- Inner arm of a wafer robot, carrying a belt, vacuum tube and cables from shoulder to elbow, 130 mm apart.
- Datum: shoulder axis, top of the fixed collar, z up.
- Shoulder: a fixed ring 64.5 mm across rises to z 7, and a fixed housing 60 mm across to z 25. The driving hub is 74 mm across with its underside at z 26.5, with M3 screws and a 3 mm dowel at radius 34.
- Elbow post: 40 mm flange at z 8, four M4 screws from below on a 30 mm circle, one 3 mm dowel. Round it turns a shield 59 mm across, from z 33.2 to 37.2; a belt is passed down outside it.
- Belt 9 mm wide, centred at z 20. Two 19 mm idlers, 10 mm wide, push it inwards. They sit on eccentrics of 2 mm throw, whose M3 screws stand at (82, ±21.7).
- Earth lug on an M3 screw at (46, -7), on bare metal at z 15.
- The outer arm's skirt passes at z 40.5.
- Tilt 6 N m at the shoulder. Particles must stay inside.
- 300 needed yearly.

Shoulder and elbow seats must be parallel, or the hand tips as the arm unfolds. I pocket the link from 6061-T6 plate and cut every seat in one set-up.

It is a trough with a 5 mm floor and side walls of 8.5 to 9 mm, thinned to about 5 mm at idlers and elbow, and to 3 mm round the hub. It is 33.7 mm tall, under a thin lid. With 6 N m over 130 mm it bends about 0.01 mm. At the elbow the pocket widens to a radius of 33 mm, which leaves 3.5 mm outside the shield for a belt to be passed down.

The hub seats on a ledge round the shoulder. The pocket must stay open towards the elbow, so the five screws sit on the closed half.

Around the fixed ring and housing the floor is stepped with 0.5 mm gaps, a labyrinth that touches nothing. Each idler has a boss, and two ribs 9 mm apart keep tube and cables off the belt.

The part in CadQuery (millimetres):

```python
"""First link, the inner arm. z = 0 is its underside, 4 mm above the fixed collar's top."""

import math
import cadquery as cq

LINK = 130  # both links
ECCENTRIC_THROW = 2
COLLAR_TOP = 503
LIP_D, LIP_H, MAZE_GAP = 64.5, 7, 0.5  # each arm joint is closed by a labyrinth of three such gaps
HOUSING_D = 60
SHOULDER_R = 40
ELBOW_R = 38
LINK1_Z = 507
LINK1_TOP = 543
LID_T, EDGE = 2.28, 0.5
FLOOR_T, POCKET_R, JOINT_POCKET_R = 5, 31, 33  # a belt passes between the shield and the joint's pocket
GUIDE_L, GUIDE_GAP, GUIDE_T, GUIDE_FROM_SMALL = 26, 9, 2, 59  # two ribs keep tube and cable from the belt
HUB_D = 74
HUB_Z = 529.5
HUB_R = 34
HUB_ANGLES = (90, 135, 180, 225, 270)
POST_SEAT = 4
POST_FLANGE = 40
POST_CIRCLE = 30
POST_H = 45
ARM_BELT_Z, IDLER_FROM_SMALL, IDLER_Y = 12, 50, 21.7  # above the post's seat
LINK1_LID_SCREWS = [(x, s * y) for x, y in ((22, 35.3), (104, 34.2)) for s in (1, -1)]  # all clear of the second link's end
LUG_BOSS_D = 7
LUG_BOSS_TOP = 11
LINK1_LUG = (46, -7)
IDLER_D = 19
IDLER_W = 10
METRIC = {2.5: (0.45, 2.9, 5), 3: (0.5, 3.4, 6.5), 4: (0.7, 4.5, 8), 5: (0.8, 5.5, 9.5), 6: (1, 6.6, 11), 10: (1.5, 11, 18)}
TIGHT = 0.02
PIN = 3
PIN_L = 8


def polar(r, angle, x=0, y=0):
    return x + r * math.cos(math.radians(angle)), y + r * math.sin(math.radians(angle))


def level(z):
    return cq.Workplane("XY", origin=(0, 0, z))


def drilled(body, points, z, d, depth):
    return body.copyWorkplane(level(z)).pushPoints(points).hole(d, depth)


def tapped(body, points, z, m, depth):
    """Blind threads, drilled three pitches deeper."""
    body = drilled(body, points, z, m, depth)
    return drilled(body, points, z, round(m - METRIC[m][0] + 0.001, 1), depth + 3 * METRIC[m][0])


def countersunk(body, plane, r, m, depth):
    """Four on a circle, for ISO 10642 heads."""
    return (
        body.copyWorkplane(cq.Workplane(plane))
        .polarArray(r, 45, 360, 4)
        .cskHole(METRIC[m][1], 2 * 1.12 * m, 90, depth)
    )


def seat(body, x, z, d, depth, lead=0.4):
    """A bore with a lead-in."""
    bore = level(z - depth).center(x, 0).circle(d / 2).extrude(depth)
    cone = cq.Solid.makeCone(d / 2, d / 2 + lead, lead, cq.Vector(x, 0, z - lead))
    return body.cut(bore).cut(cq.Workplane(obj=cone))


def link_outline(r1, r2, z=0):
    """Two round ends a link's length apart, and their tangents."""
    lean = math.degrees(math.acos((r1 - r2) / LINK))
    a, b = polar(r1, lean), polar(r2, lean, LINK)
    return (
        level(z)
        .moveTo(*a)
        .threePointArc((-r1, 0), (a[0], -a[1]))
        .lineTo(b[0], -b[1])
        .threePointArc((LINK + r2, 0), b)
        .close()
    )


HUB_DOWEL = polar(HUB_R, 157.5)
POST_DOWEL = (POST_CIRCLE / 2, 0)
IDLERS1 = [(LINK - IDLER_FROM_SMALL, s * IDLER_Y) for s in (-1, 1)]


def pivots(idlers):
    """Where the eccentrics' screws stand."""
    return [(x + ECCENTRIC_THROW, y) for x, y in idlers]


HUB_SCREWS = [polar(HUB_R, a) for a in HUB_ANGLES]
IDLER_BOSS = POST_SEAT + ARM_BELT_Z - IDLER_W / 2


def post_seat_and_idlers(body, idlers, guide_x):
    """What both links have in the floor: the far joint's pocket and seat, the guide ribs, and a boss for each eccentric."""
    floor = level(FLOOR_T)
    body = body.cut(floor.center(LINK, 0).circle(JOINT_POCKET_R).extrude(POST_H))
    body = body.union(
        floor.pushPoints([(guide_x, s * (GUIDE_GAP + GUIDE_T) / 2) for s in (1, -1)])
        .slot2D(GUIDE_L, GUIDE_T)
        .extrude(IDLER_BOSS + IDLER_W - FLOOR_T)
    )
    body = body.cut(floor.pushPoints(pivots(idlers)).circle(IDLER_D / 2 + ECCENTRIC_THROW + 0.8).extrude(POST_H))
    body = body.union(floor.pushPoints(pivots(idlers)).circle(4.5).extrude(IDLER_BOSS - FLOOR_T))
    body = tapped(body, pivots(idlers), IDLER_BOSS, 3, 7)
    body = seat(body, LINK, FLOOR_T, POST_FLANGE, FLOOR_T - POST_SEAT, 0.3)
    underside = cq.Plane(origin=(LINK, 0, 0), xDir=(1, 0, 0), normal=(0, 0, -1))
    body = countersunk(body, underside, POST_CIRCLE / 2, 4, POST_SEAT)
    return drilled(body, [(LINK + POST_DOWEL[0], 0)], POST_SEAT, PIN - TIGHT, POST_SEAT)


def lug_boss(body, spot):
    body = body.union(level(FLOOR_T).center(*spot).circle(LUG_BOSS_D / 2).extrude(LUG_BOSS_TOP - FLOOR_T))
    return tapped(body, [spot], LUG_BOSS_TOP, 3, 7)


top = LINK1_TOP - LINK1_Z - LID_T
link = (
    link_outline(SHOULDER_R, ELBOW_R)
    .extrude(top)
    .faces("<Z")
    .chamfer(EDGE)
    .cut(link_outline(POCKET_R, POCKET_R - 1.5, FLOOR_T).extrude(top))
    .cut(level(HUB_Z - LINK1_Z).circle(HUB_D / 2).extrude(top - (HUB_Z - LINK1_Z)))
    .cut(level(0).circle(HOUSING_D / 2 + MAZE_GAP).extrude(FLOOR_T))
    .cut(level(0).circle(LIP_D / 2 + MAZE_GAP).extrude(COLLAR_TOP + LIP_H + MAZE_GAP - LINK1_Z))
)
link = post_seat_and_idlers(link, IDLERS1, LINK - GUIDE_FROM_SMALL)
link = lug_boss(link, LINK1_LUG)
link = tapped(link, HUB_SCREWS, HUB_Z - LINK1_Z, 3, 7)
link = drilled(link, [HUB_DOWEL], HUB_Z - LINK1_Z, PIN - TIGHT, PIN_L / 2 + 0.5)
link = tapped(link, LINK1_LID_SCREWS, top, 2.5, 5)

result = link
```
